Buyers need to read the type of a small servo after it has been fitted, so its top carries a printed mark. The place for it is a flat, raised pad of glass-filled plastic, 8.1 x 12.7 mm, with nearly square corners. The servo's horn sweeps over this area 0.4 mm above the pad and must not catch on anything. Fingers, a little grease and occasional splashes reach the surface, and the air is at -10 to 60 °C. The mark has to stay on through shipping and handling. We need 100,000 a year.

Printing straight on the case would tie each moulding to one type. A self-adhesive label keeps the case common, and PET film stands up to grease and water better than paper.

It is die-cut to 7.3 x 11.6 mm. On the 8.1 x 12.7 mm pad that leaves about 0.4 mm at the long edges and 0.55 mm at the short ones, so a label placed slightly off still lies wholly on the flat and no edge hangs over to be picked up. The corners have a 0.5 mm radius, because sharp ones lift first. The film is 0.1 mm thick, which leaves 0.3 mm under the horn.

The part in FreeCAD (millimetres):

```python
"""Type label."""

import FreeCAD as App
import Part
from FreeCAD import Vector

LABEL_L = 7.3
LABEL_W = 11.6
LABEL_R = 0.5
FILM = 0.1

label = Part.makeBox(LABEL_L, LABEL_W, FILM, Vector(-LABEL_L / 2, -LABEL_W / 2, 0))
corners = [e for e in label.Edges if e.BoundBox.ZLength > FILM / 2]
label = label.makeFillet(LABEL_R, corners)

result = label
Part.show(result)
```
